Where a robot arm stands on its base, screws, posts and an opening in the deck show. Design a cover for them that comes off while the arm stays in place. The robot needs one such cover, ten robots a year.

The deck is z = 0 and the arm's axis is the centre. The deck's opening is 196 mm square. A plate 200 mm square lies from z = 84 to 100. Its front and rear faces, y = ±100, each have two M4 threads 10 deep at x = ±55, z = 92. On the plate stands the arm's foot: a 160 mm flange up to z = 116, then a neck about 120 mm across. Screw heads at (±75, ±75) reach z = 108. The arm turns above z = 166.

It carries no load beyond a knock or a leaning hand. Staff wipe it with disinfectant, so water should run off.

The cover closes round the foot's neck and must come off while the arm stays in place, so one closed piece cannot serve. I split it across the middle into two identical halves, 20 a year from one file. That is too few for a mould, and the shape has sloping sides and inner bosses, so it is laser-sintered in PA12 and painted black.

Together the halves are 230 mm square and 144 mm high, which hides the deck's opening and the plate. From z = 92 to 138 the sides lean in by 12 mm. Walls are 3.5 mm. The hole at the top is 126 mm, about 3 mm clear of the neck all round, and 0.4 mm is left between the halves.

Two bosses in each half bridge the gap to the plate's face. The screw heads sit on 4 mm of material, 11 mm below the outside, so tightening presses the boss on the plate and does not bend the wall.

The top is at least 40 mm wide from the hole to the edge. If it were level, disinfectant would stand on it or run in round the neck, towards the deck's opening. So it falls outward all round, by 1 in 10 on each of its four sides: from z = 142 at the hole, or 144 towards the corners, to 138 at the edge. The arm turns 22 mm above its highest point.

The model, in build123d:

```python
"""Pedestal cover."""

import math
from collections import defaultdict, namedtuple
from functools import cache
from build123d import *

HEAVY = 15.88
CLEARANCE = {2: 2.4, 2.5: 2.9, 3: 3.4, 4: 4.5, 5: 5.5, 6: 6.6, 8: 9}
DECK_TOP = 470
FOOT_Z = 570
PEDESTAL = 230
PEDESTAL_TOP = 608
PEDESTAL_SLOPE = (12, 46)
PEDESTAL_CROWN = (43, 6)  # the top sheds water: half width of its level peak, which the hole takes away, and the peak's height above the top's edge
RISER = 200
PEDESTAL_WALL = 3.5
Y = Vector(0, 1, 0)
UP = (Align.CENTER, Align.CENTER, Align.MIN)


def eased(points, round_off):
    """For each corner (x, y, size): where its chamfer or radius starts, its middle, and where it ends."""
    for before, corner, after in zip([points[-1], *points], points, [*points[1:], points[0]]):
        at, size = Vector(*corner[:2]), corner[2] if len(corner) > 2 else 0
        a, b = ((Vector(*p[:2]) - at).normalized() for p in (before, after))
        half = math.acos(max(-1, min(1, a.dot(b)))) / 2
        reach = size / math.tan(half) if round_off and size else size
        middle = at + (a + b).normalized() * (size / math.sin(half) - size) if round_off and size else None
        yield at + a * reach, middle, at + b * reach


def plan(points, round_off=True):
    """A flat outline; a third number is that corner's radius."""
    corners, edges = list(eased(points, round_off)), []
    for (start, middle, end), (onward, _, _) in zip(corners, corners[1:] + corners[:1]):
        if (end - start).length > 1e-6:
            edges.append(Edge.make_line(start, end) if middle is None else Edge.make_three_point_arc(start, middle, end))
        if (onward - end).length > 1e-6:
            edges.append(Edge.make_line(end, onward))
    face = Face(Wire(edges))
    return face if face.normal_at().Z > 0 else -face


def half_section(points, round_off=False):
    """The section of a round piece, (radius, z); a third number is that corner's chamfer."""
    return Plane.XZ * plan(points, round_off)


Bore = namedtuple("Bore", "at along d depth tap tap_depth sink ream blind")


def plain(d, at, along, depth, blind=False):
    return Bore(Vector(at), along, d, depth, 0, 0, 0, 0, blind)


def clear(m, at, along, depth):
    return plain(CLEARANCE[m], at, along, depth)


def drill(holes):
    """Cuts these holes into the piece that is being built."""
    alike = defaultdict(list)
    for hole in holes:
        alike[hole[2:]].append(Plane(hole.at, z_dir=hole.along))
    for (d, depth, tap, tap_depth, sink, ream, blind), planes in alike.items():
        r, wide, end = d / 2, (tap or ream or d) / 2, depth + 0.2 * (not blind)
        mouth = [(0, -1), (sink / 2, -1), (sink / 2, 0), (r, sink / 2 - r)] if sink else [(0, -0.2), (wide, -0.2)]
        bottom = [(wide, tap_depth), (r, tap_depth)] * (wide > r) + [(r, end), (0, end + 0.6 * r)] if blind else [(wide, end), (0, end)]
        cutter = Solid.revolve(half_section(mouth + bottom), 360, Axis.Z)
        add([plane * cutter for plane in planes], mode=Mode.SUBTRACT)


RISER_Z = FOOT_Z - HEAVY


def box_plan(x0, x1, y0, y1, r=1):
    return plan([(x0, y0, r), (x1, y0, r), (x1, y1, r), (x0, y1, r)])


PEDESTAL_SCREWS = (-55, 55)


def pedestal_block(wall):
    (inset, drop), (peak, rise), h, w = PEDESTAL_SLOPE, PEDESTAL_CROWN, PEDESTAL_TOP - DECK_TOP - wall, PEDESTAL / 2 - wall
    return Solid.make_loft([(Plane.XY.offset(z) * box_plan(-v, v, -v, v, 6 - wall)).outer_wire() for z, v in ((0, w), (h + wall - drop, w), (h, w - inset), (h + rise, peak))], ruled=True)


@cache
def make_pedestal_cover():
    """The front half; the rear half is the same piece."""
    screw_z = RISER_Z + HEAVY / 2 - DECK_TOP
    with BuildPart() as cover:
        add(pedestal_block(0))
        add(pedestal_block(PEDESTAL_WALL), mode=Mode.SUBTRACT)
        Cylinder(63, 200, align=UP, mode=Mode.SUBTRACT)
        split(bisect_by=Plane.XZ.offset(-0.2), keep=Keep.BOTTOM)
        with Locations([Plane((x, RISER / 2, screw_z), z_dir=Y) for x in PEDESTAL_SCREWS]):
            Cylinder(7, (PEDESTAL - RISER) / 2 - 2, align=UP)
        drill([clear(4, (x, RISER / 2, screw_z), Y, 4) for x in PEDESTAL_SCREWS] + [plain(8.5, (x, RISER / 2 + 4.2, screw_z), Y, 15) for x in PEDESTAL_SCREWS])
    return cover.part


result = make_pedestal_cover()
```
